The roof of an outdoor meter box has an opening for a conduit hub. Boxes fed from below need it closed against rain. An electrician must be able to remove the closure from inside when a hub is wanted.

Heights are above the roof's outer face, positions from the opening's centre.

- The opening is 92 mm across, in a rim 3 mm high and 104 mm across at its foot.
- Four threaded collars, 7.5 mm across and 1.8 mm high, stand on an 89 mm square.
- The roof is flat for 66 mm to the front and to the back.
- An M6 carriage bolt pulls down at the centre, tightened by a wing nut from inside. Its neck is 6.3 mm square, its head 16 mm across.
- A bar under the opening offers a stop at a height of 4 mm: two edges, up to 10 mm from the centreline and 86 mm long.
- -30 to 60 °C, 20,000 a year.

A flat plate would rest on the rim, 3 mm above the roof, and let rain in under its edge. This one is a shallow cap: its underside is 4.5 mm up, 1.5 mm clear of the rim, and a flange all round lies on the roof. Any water that creeps under the flange still meets the rim or a raised collar.

The cap is square because the four collars must also be covered. It is about 112 mm wide inside, near its foot, and the collars reach 48.3 mm from each centreline, well within its 56. The flange makes it 121 mm overall, which fits the flat of the roof.

The bolt pulls at the middle, where thin sheet gives most. After 0.5 mm the cap meets the bar's edges and is dished no further. A 6.6 mm square hole holds the bolt's neck, so that one hand inside the box can work the wing nut.

That hole lies at the lowest point of the dished top, where water stands up to 0.5 mm deep, and under a bare bolt head it would seep down the bolt into the box. So a rubber washer goes under the head: 1 mm thick, 16 mm across, with a 9 mm hole that lets the neck's 8.9 mm corners through. The square hole's corners reach 4.7 mm from the centre, which leaves the washer at least 3.3 mm of sheet to seal on all round. It is of EPDM, which stands sun and -30 to 60 °C. The bolt's neck is 3.5 mm long, so it still reaches right through the washer and the sheet, 2.5 mm together, and keeps the bolt from turning.

It is 1.5 mm galvanised steel, powder coated. Blank, draw and pierce suit 20,000 a year; the walls slope by 25 degrees so that the sheet draws easily.

The part in FreeCAD (millimetres):

```python
"""Closing plate."""

import math

import FreeCAD as App
import Part
from FreeCAD import Vector

T, R = 1.5, 1.5  # 16 gauge sheet and its inside bend radius
BEND = T + R
PLATE_W, CAP_W, CAP_H, CAP_SLOPE, NECK = 121, 112, 4.5, 25, 6.6


def cap_form(grow):
    """The room under the closing plate (grow = 0), or that with the sheet on it (grow = T), on a slab."""
    slab_w = PLATE_W + 30
    form = Part.makeBox(slab_w, slab_w, 20 + grow, Vector(-slab_w / 2, -slab_w / 2, -20))

    # The corner cones stand on the same centres whatever the growth
    out = grow * math.tan(math.radians(90 - CAP_SLOPE) / 2)
    c = CAP_W / 2 - 6
    r_foot = 6 + out
    r_top = r_foot - CAP_H * math.tan(math.radians(CAP_SLOPE))
    top = grow + CAP_H
    section = Part.makePolygon([
        Vector(-c - r_foot, -c, grow),
        Vector(c + r_foot, -c, grow),
        Vector(c + r_top, -c, top),
        Vector(-c - r_top, -c, top),
        Vector(-c - r_foot, -c, grow),
    ])
    bar = Part.Face(section).extrude(Vector(0, 2 * c, 0))
    corner = Part.makeCone(r_foot, r_top, CAP_H, Vector(c, c, grow), Vector(0, 0, 1), 90)
    pieces = [bar, bar.rotated(Vector(0, 0, 0), Vector(0, 0, 1), 90)]
    pieces += [corner.rotated(Vector(0, 0, 0), Vector(0, 0, 1), a) for a in (0, 90, 180, 270)]
    form = form.multiFuse(pieces).removeSplitter().Solids[0]

    top_edges = [e for e in form.Edges if abs(e.CenterOfMass.z - top) < 1e-4]
    form = form.makeFillet(R + grow, top_edges)
    foot_edges = [
        e for e in form.Edges
        if abs(e.BoundBox.Center.z - grow) < 1e-4
        and e.BoundBox.ZLength < 1e-3
        and max(abs(e.CenterOfMass.x), abs(e.CenterOfMass.y)) < PLATE_W / 2
    ]
    return form.makeFillet(BEND - grow, foot_edges)


plate = Part.makeBox(PLATE_W, PLATE_W, CAP_H + T, Vector(-PLATE_W / 2, -PLATE_W / 2, 0))
plate = plate.makeFillet(6, [e for e in plate.Edges if e.BoundBox.ZLength > CAP_H])
# A rubber washer under the bolt's head seals this hole
plate = plate.cut(Part.makeBox(NECK, NECK, CAP_H + T, Vector(-NECK / 2, -NECK / 2, 0)))
plate = plate.common(cap_form(T))
plate = plate.cut(cap_form(0))

result = plate.removeSplitter()
Part.show(result)
```
